Two alike plates a year form the sides of the housing that swings on a robot's shoulder and lets the arm bar slide. From the shoulder axis (ahead along the bar, up square to it, mm) each holds a 20 mm bush at 0, 0; an 8 mm roller pin at 79, -36; a 10 mm cylinder pin at -118.5, 61; M5 bolts at height 34 at -195, -105 and ±55, at -34 at -145, -105 and ±55, and at -52.5 at -117 and -99 for a 36 x 25 mm stop block; and 6 mm dowels at -150, 34; -30, 34; -125, -34 and 30, -34. The second and fourth dowels bring in up to 315 N m, and the roller pin 2.2 kN shared by both plates. With the bar stowed 50 degrees nose down, the plates may reach no more than 134 mm behind the axis, measured level.

Many holes in one plane, and only two pieces, point to laser-cut plate: 6 mm 6061-T6. The bush seat and the dowel and roller-pin holes are finished in one set-up, because pivot, track and drive must agree. The M5 holes stay at 5.5 mm clearance.

The drive's two dowels are 91 mm apart, so each carries 315 N m / 0.091 m = 3.5 kN. On a 6 x 6 mm bearing area that is 96 MPa even if one plate takes it all.

The body is 84 mm high. Lobes hang down only for the stop block and the roller pin, and an ear rises to 12 mm above the cylinder pin's centre. The tail's lower edge slants, so that it stands upright when the arm is stowed, 132 mm behind the axis and inside the limit. One outline serves both sides.

The part in CadQuery (millimetres):

```python
"""Sleeve plate."""

import cadquery as cq

CLEAR = {3: 3.4, 4: 4.5, 5: 5.5, 6: 6.6, 8: 9}  # clearance holes of metric screws, by size
EDGE = 0.5  # lead-in of shafts and bores
DOWEL_TIGHT = 0.02  # the roller pin's hole is reamed this much under size, to hold the pin
PIVOT_BUSH = 20
BAR_H = 50
RUNNER_D = 22
RUNNER_PIN = 8
NOSE_RUNNER = 79
STRIP_OUT = 40
SLEEVE_T, SLEEVE_HALF, SLEEVE_TAIL, SLEEVE_NOSE, SLEEVE_TOP = 6, 42, -205, 92, 58
SLEEVE_ROW, TOP_BOLTS, LOW_BOLTS, SPROCKET_BOLTS = 34, (-195, -105), (-145, -105), (-55, 55)
SLEEVE_DOWEL, TOP_DOWELS, LOW_DOWELS = 6, (-150, -30), (-125, 30)  # through the second of each row the drive's sprocket also turns the plates
BLOCK_AT, BLOCK_L, BLOCK_H, BLOCK_BOLTS = -108, 36, 25, 18  # stop block under the sleeve's tail
TILT_Z = 61
TILT_NOSE = 90
TILT = dict(pivot=208.5, pin=10)
EAR_R = 12

SPROCKET_SPOTS = [(x, s * SLEEVE_ROW) for x in SPROCKET_BOLTS for s in (-1, 1)]
SHORT_DOWELS, SPROCKET_DOWELS = [[(top, SLEEVE_ROW, SLEEVE_DOWEL), (low, -SLEEVE_ROW, SLEEVE_DOWEL)] for top, low in zip(TOP_DOWELS, LOW_DOWELS)]
NOSE_SPOT = (NOSE_RUNNER, -(BAR_H + RUNNER_D) / 2)
BLOCK_Z = -STRIP_OUT - BLOCK_H
BLOCK_SPOTS = [(BLOCK_AT + s * BLOCK_BOLTS / 2, BLOCK_Z + BLOCK_H / 2) for s in (-1, 1)]
SLEEVE_SPOTS = [(x, SLEEVE_ROW) for x in TOP_BOLTS] + [(x, -SLEEVE_ROW) for x in LOW_BOLTS] + BLOCK_SPOTS
TILT_PIVOT = TILT_NOSE - TILT["pivot"]
SLEEVE_DOWELS = [*SHORT_DOWELS, *SPROCKET_DOWELS, (*NOSE_SPOT, RUNNER_PIN - DOWEL_TIGHT)]


def sleeve_plate_outline():
    """Lobes hang down for the stop block and the nose roller, and an ear stands up for the cylinder."""
    back, front, chin, crown = BLOCK_AT - BLOCK_L / 2 - 2, BLOCK_AT + BLOCK_L / 2 + 2, NOSE_SPOT[1] - EAR_R, TILT_Z + EAR_R
    return cq.Workplane("XY").polyline([
        (SLEEVE_TAIL, 0), (back, BLOCK_Z), (front, BLOCK_Z), (front + BLOCK_H, -SLEEVE_HALF), (NOSE_RUNNER - 2 * EAR_R, -SLEEVE_HALF), (NOSE_RUNNER - EAR_R, chin),
        (SLEEVE_NOSE, chin), (SLEEVE_NOSE, SLEEVE_HALF), (TILT_PIVOT + EAR_R, SLEEVE_HALF), (TILT_PIVOT + EAR_R, crown), (TILT_PIVOT - EAR_R, crown), (SLEEVE_TAIL, SLEEVE_TOP),
    ]).close()


plate = sleeve_plate_outline().extrude(SLEEVE_T).edges("|Z").fillet(3)

# bored seat of the pivot bush, with a lead-in on both faces
plate = (
    plate.faces(">Z").workplane(origin=(0, 0, SLEEVE_T)).hole(PIVOT_BUSH)
    .edges("%CIRCLE").edges(cq.selectors.RadiusNthSelector(-1)).chamfer(EDGE)
)

# bolts and the cylinder's pin
plate = (
    plate.faces(">Z").workplane(origin=(0, 0, SLEEVE_T))
    .pushPoints(SLEEVE_SPOTS + SPROCKET_SPOTS).hole(CLEAR[5])
)
plate = (
    plate.faces(">Z").workplane(origin=(0, 0, SLEEVE_T))
    .pushPoints([(TILT_PIVOT, TILT_Z)]).hole(TILT["pin"] + 0.3)
)

# reamed dowel holes with a lead-in
for x, y, d in SLEEVE_DOWELS:
    plate = (
        plate.faces(">Z").workplane(origin=(0, 0, SLEEVE_T))
        .pushPoints([(x, y)]).cskHole(d, d + 2 * EDGE, 90)
    )

result = plate
```
